Under the hopper of a blast cabinet, a steel flap with a rubber pad shuts a square neck. The flap swings on a bolt; this part connects the two. All places are from the bolt's axis.

- Bolt: M6, horizontal, held in holes of 6.4 in two fixed lugs, 3 thick, whose inner faces are 41 apart
- Flap: upper face 8 below the axis, rear edge 5 behind it
- Pad: 78 wide along the axis, its edge 11 in front of it
- Neck: rear face 15 in front
- The flap swings down through 90° by hand, and nothing may touch on the way
- With the flap latched, 185 N pulls across the bolt
- The latch squeezes the pad by only 1.4, so the flap must not tilt noticeably along the bolt
- Grit falls past whenever the hopper is drained
- 150 a year

A round sleeve suits a hinge this close to other parts, because it keeps the same clearance at every angle. At 16 diameter it rests on the flap with its axis 8 up, as asked, and stays 3 from the pad and 7 from the neck.

It is drilled and parted from S235 bright bar, which welds readily to the steel flap. The bore is masked when the rest is powder coated, so the coat cannot tighten it.

The length of 40 leaves 0.5 at each lug. It also keeps the flap level: the bore of 6.2 has 0.2 play on the bolt, and over the pad's width that is 0.2 x 78 / 40 = 0.4. The bolt has 0.4 play in the lugs, whose outer faces are 47 apart, and that adds 0.4 x 78 / 47 = 0.7. So the loose flap can tilt by 1.1 at most, which is inside the squeeze of 1.4 by only 0.3; once it is latched, the pull seats sleeve and bolt the same way at both ends. A short sleeve would multiply its share of the tilt. The pressure on the bolt is 185 / (40 x 6) = 0.8 MPa, so a plain steel bore will do. The outer edges are chamfered by 0.5.

CAD program (FreeCAD, mm):

```python
"""Flap knuckle, drawn upright: the bolt's axis is Z, and the origin lies at mid-length."""

import FreeCAD as App
import Part
from FreeCAD import Vector

BREAK = 0.5  # chamfer on turned edges
FLAP_KNUCKLE_D = 16
FLAP_KNUCKLE_L = 40
FLAP_BORE = 6.2

base = Vector(0, 0, -FLAP_KNUCKLE_L / 2)

knuckle = Part.makeCylinder(FLAP_KNUCKLE_D / 2, FLAP_KNUCKLE_L, base)
knuckle = knuckle.makeChamfer(BREAK, [e for e in knuckle.Edges if isinstance(e.Curve, Part.Circle)])
bore = Part.makeCylinder(FLAP_BORE / 2, FLAP_KNUCKLE_L + 2, base - Vector(0, 0, 1))

result = knuckle.cut(bore)
Part.show(result)
```
